The foot of a walking exoskeleton swings on this part, inside the lower end of the shank. Distances run inward along the ankle's axis from the outer bearing's outer face.

- Three bearings, 15 mm bore and 7 mm wide: one at 0 to 7, two side by side at 19 to 33, with a loose sleeve between.
- Foot bracket: 15 mm bore from 33 to 40, then a countersunk washer for an M8 screw, whose head reaches about 1.5 mm past the washer.
- Bearings, sleeve and bracket must be clamped together from the bracket's side.
- An angle sensor sits on the axis, 3 mm outside the datum. It reads a magnet 6 mm across and 2.5 mm thick, which turns with the foot.
- Worst load: 820 N upward on the sole, 77.5 mm from the datum.
- Sweat and cleaning fluid. 80 a year.

The load bends the shaft most at the middle of the bearing pair: 820 N × 51.5 mm = 42 N m. There it is 15 mm thick with an M8 thread inside, a modulus of 303 mm³, so the stress is about 140 N/mm². 303 stainless bears that, turns cleanly and stands sweat.

A 19 mm shoulder, 2.5 mm thick, rests on the outer bearing's inner ring. The shaft ends 0.5 mm short of the washer, so the M8 screw pulls on the stack and not on the shaft's end. Its thread is 18 mm deep, behind an 11 mm recess that clears the tip of the countersunk head.

The shoulder's face stands 0.5 mm from the sensor. A 6.1 by 2.5 mm pocket in it takes the magnet flush. The 14.98 mm diameter slides through the bearings, so the shaft goes in last. Both ends are turned.

The part in CadQuery (millimetres):

```python
"""Ankle shaft. z points outward along the ankle's axis; the outer bearing's outer face lies at z = -10.5."""

import cadquery as cq

PITCH = {3: 0.5, 4: 0.7, 5: 0.8, 6: 1, 8: 1.25, 10: 1.5}  # ISO 261 coarse
LEAD = 0.4
SLIP = 0.02
ANKLE_BEARING, ANKLE_FLANGE, ANKLE_SEAT = (15, 28, 7), (30.5, 1.5), -12  # F6902
ANKLE_SHOULDER, ANKLE_HEAD_T, MAGNET = 19, 2.5, (6, 2.5)
ANKLE_WASHER = (25, 3.5)  # flush in the bracket, beside the ankle bone
BRACKET_Z = (-54, -44)

OUTER_BEARING_TOP = ANKLE_SEAT + ANKLE_FLANGE[1]
HEAD_ROOM = (11, 1.5)  # in the ankle shaft's end, for its screw's head

d, foot = ANKLE_BEARING[0], BRACKET_Z[0] + ANKLE_WASHER[1] + 0.5
thread, depth = 8, 18

shaft = (
    cq.Workplane("XY", origin=(0, 0, foot))
    .circle((d - SLIP) / 2)
    .extrude(OUTER_BEARING_TOP - foot)
    .faces("<Z")
    .chamfer(LEAD)
    .faces(">Z")
    .workplane()
    .circle(ANKLE_SHOULDER / 2)
    .extrude(ANKLE_HEAD_T)
    .faces(">Z")
    .chamfer(LEAD)
)
shaft = shaft.faces(">Z").workplane().hole(MAGNET[0] + 0.1, MAGNET[1])
shaft = shaft.faces("<Z").workplane().cboreHole(thread, *HEAD_ROOM, depth)
# A blind thread's drill goes three pitches deeper.
shaft = shaft.faces("<Z").workplane().hole(round(thread - PITCH[thread] + 0.01, 1), depth + 3 * PITCH[thread])

result = shaft
```
